On a robot vacuum's removable ABS dust box, a soft rubber lip from the swinging brush deck needs a smooth face to slide on. Take the deck's pivot as datum: the box's flat front wall stands 104.8 mm behind it at 5.5 mm below its height, leans back by 0.6°, and has an inlet 50 mm wide from 7 to 21 mm above the pivot. The lip is 64 mm wide and about 1 mm thick, spans from 4 mm below to 24 mm above the pivot and swings up by 5.2° at a radius of 103.2 mm. The part slides out with the box between walls 72 mm apart, and 60,000 are needed a year.

A flat wall would press the lip hard at one angle and lose it at another. This piece turns the wall into part of a cylinder of radius 102.6 mm about the pivot, so the lip is squeezed by 0.6 mm wherever it stands.

It is 69 mm wide and 39.5 mm high, enough to stay under the lip over its whole swing. Because of the curve it grows from about 2 mm thick near the bottom to over 8 mm at the top. The thick part is hollowed from behind to a skin of 1.9 mm, which prevents sink marks in the sliding face. A rim stays round the inlet.

ABS, injection moulded, can be welded to the ABS box, and the mould opens straight through the inlet.

Swung up by 5.2°, the outside of the lip's lower edge stands 5.4 mm above the pivot, 1.6 mm below the inlet. Its inside is still about 0.6 mm below the inlet, so the lip always surrounds it.

The part in CadQuery (millimetres):

```python
"""Throat seat. It lies on the dust box's front wall, round the inlet.

The origin is on that wall, in the middle of the seat's lower edge: 104.8 behind the deck's pivot and 5.5 below it. y points forward, square to the wall, and z up along it.
DECK_PIVOT (y, z), BIN_INLET (x, x, z, z), BAY_Y and MODULE_Z are places in the robot, with y forward and z up from the floor; FRONT_WALL leads from the seat to them.
"""

import cadquery as cq

DRAFT = 0.6
PLAY = 0.3
RIB_R = 0.8
MODULE_Z = 14.5
BAY_Y = -62.5
DECK_PIVOT = (42, 22)
SEAT_R = 102.6
BIN_INLET = (-25, 25, 29, 43)

FRONT_WALL = cq.Location((0, BAY_Y - PLAY, MODULE_Z + 2), (1, 0, 0), DRAFT)


def prism(x0, x1, z0, z1, r, lean=DRAFT):
    """A rounded rectangle in (x, z), extruded from the wall to y = 9, its sides leaning in by lean."""
    outline = cq.Sketch().rect(z1 - z0, x1 - x0).vertices().fillet(r)
    middle = ((x0 + x1) / 2, 0, (z0 + z1) / 2)
    return cq.Workplane("ZX", origin=middle).placeSketch(outline).extrude(9, taper=lean)


def deck_sweep(r):
    """All within r of the deck's pivot."""
    pivot = (FRONT_WALL.inverse * cq.Location((0, *DECK_PIVOT))).toTuple()[0]
    return cq.Workplane("YZ", origin=pivot).workplane(offset=-50).circle(r).extrude(100)


x0, x1, z0, z1 = (v - rise for v, rise in zip(BIN_INLET, (0, 0, MODULE_Z + 2, MODULE_Z + 2)))

hollow = (
    prism(-32.7, 32.7, 20, 37.7, 1)
    .cut(prism(x0 - 2, x1 + 2, z0, z1 + 2, 5, -DRAFT))
    .cut(deck_sweep(SEAT_R + 1.9))
)

part = prism(-34.5, 34.5, 0, 39.5, 2).cut(deck_sweep(SEAT_R)).cut(hollow)

# the edges round the hollow's curved floor
part = part.edges(
    cq.selectors.BoxSelector((-33, 0.5, 19), (33, 8, 38), boundingbox=True)
).fillet(RIB_R)

result = part.cut(prism(x0, x1, z0, z1, 3, -DRAFT))
```
